In a driverless cart, a coil spring presses each drive wheel to the floor. The spring sits round an upright rod that passes through a hole in the chassis deck. This part holds the top of that rod. 400 are needed a year.

Origin: rod axis, on the deck's top face.

- The rod ends in an M8 thread. A nut on it has its upper face at 54.8 mm, and the part bears on that face; a second nut closes from above.
- Below that nut, a 34 mm seat and the 30 mm spring must stay free.
- The deck is 3 mm steel with a 42 mm hole round the axis. It is cut away from 40 mm behind the axis.
- A wheel arch stands 21 mm outboard; an equipment plate begins 36 mm ahead.
- Load: up to 420 N upward along the rod, when half the laden cart bears on one wheel and the suspension meets its stop.
- Indoors, dry.

The rod pushes up in the middle of a hole, so the part must stand astride it. I fold a channel from 3 mm S235: two legs 56 mm apart inside, joined by a top whose underside is 54.8 mm above the deck. The legs clear the 42 mm hole by 7 mm each side and are welded to the deck.

The legs stand ahead of and behind the spring, because the arch leaves only 21 mm outboard. At 36 mm wide the part keeps 3 mm from it; at 62 mm long it keeps 5 mm from the equipment plate.

The top is weakest at its 9 mm rod hole. As a simple beam it carries 420 × 59/4 = 6.2 N m on 27 × 3²/6 = 40.5 mm³, about 153 MPa against 235 MPa. A 2 mm top would pass 300 MPa. Two bends from a laser-cut strip make it, with no machining.

The model, in FreeCAD:

```python
"""Spring tower. Stands on the deck astride the spring and holds its rod"""

import FreeCAD as App
import Part
from FreeCAD import Vector

PLATE = 3
DECK_Z = 112
DECK_TOP = DECK_Z + PLATE
WHEEL_D = 150
AXLE_Z = WHEEL_D / 2
ARM_T = 6
SPRING_L = 75
SEAT_T = 4
ROD_M = 8
ROD_WASHER = (24, 8.4, 2)
NUT = {5: (8, 4.7, 6.2), 8: (13, 6.8, 9.2), 10: (16, 8.4, 11.4)}  # flats, height, height with a nylon collar
SPRING_Z = AXLE_Z + ARM_T / 2 + SEAT_T
SEAT_TOP = SPRING_Z + SPRING_L + SEAT_T
TOWER_W, TOWER_SPAN, TOWER_Z = 36, 56, SEAT_TOP + ROD_WASHER[2] + NUT[ROD_M][1]
CLEAR = {3: 3.4, 4: 4.5, 5: 5.5, 6: 6.6, 8: 9, 10: 10.5}


def block(half, high, r):
    """A block as wide as the tower, with its two long top edges rounded to radius r."""
    box = Part.makeBox(TOWER_W, 2 * half, high, Vector(-TOWER_W / 2, -half, 0))
    edges = [e for e in box.Edges if e.CenterOfMass.z > high - 0.01 and abs(e.CenterOfMass.y) > half - 0.01]
    return box.makeFillet(r, edges)


half, high = TOWER_SPAN / 2 + PLATE, TOWER_Z + PLATE - DECK_TOP
part = block(half, high, 2 * PLATE).cut(block(half - PLATE, high - PLATE, PLATE))
part = part.cut(Part.makeCylinder(CLEAR[ROD_M] / 2, 2 * high))

result = part
Part.show(result)
```
